Two of these carry the battery pack of a floor-cleaning robot, which slides in from the front. The pack weighs 2.1 kN, half on each.

Measure from the machine's centreline, the tray's front edge and the top of the 4 mm steel floor plate. The part joins that plate for good, centred 78 out. On top lies a 6 mm plastic slide strip, held by M5 countersunk screws 12 long, at 63, 433 and 803 back. Their heads sink 0.6 below its surface. An M8 × 20 bolt at 21 back holds the tray, through a 1.6 washer, the 3 mm tray floor and the strip.

The tray is 866 long. Guide bars under it hang 10 below its floor, with their outer faces 61 from the centreline, and must run along this part. Screw heads under the tray begin 98 out and are 4.4 high. Wet surroundings; 800 a year.

This is a straight bearer with four threads, so I saw it from 30 × 10 flat bar in S235, drill and tap it, and weld it to the plate. It is coated with the frame.

The bolt sets the thickness. Of its 20 mm, 10.6 go through washer, tray and strip. The 9.4 that remain fit into 10 mm of steel, and the tip stops short of the plate. The M5 screws get 6.6 mm of thread.

With the strip, the tray stands 16 above the plate. Its guide bars then hang 6 clear of the plate and still overlap the steel by 4, so the bar also steers the tray. At 30 wide it spans 63 to 93 from the centreline: 2 of play to the guide and 5 to the screw heads.

It is 860 long, so the tray is borne along nearly its whole length.

The model, in CadQuery:

```python
"""Tray rail. x runs from the bar's own middle, y to the rear from a point 187 ahead of the tray's front edge, and z up from the top of the floor plate."""

import cadquery as cq

tray_rail = 10
tray_rail_w = 30
tray_y0 = 190
tray_y1 = 1050

tray_bolt_y, glide_ys = tray_y0 + 18, (tray_y0 + 60, (tray_y0 + tray_y1) / 2, tray_y1 - 60)

result = (
    cq.Workplane("XY")
    .moveTo(0, (tray_y0 + tray_y1) / 2)
    .rect(tray_rail_w, tray_y1 - tray_y0)
    .extrude(tray_rail)
    .faces(">Z")
    .workplane(origin=(0, 0, tray_rail))
    .pushPoints([(0, tray_bolt_y)])
    .hole(8)
    .pushPoints([(0, y) for y in glide_ys])
    .hole(5)
)
```
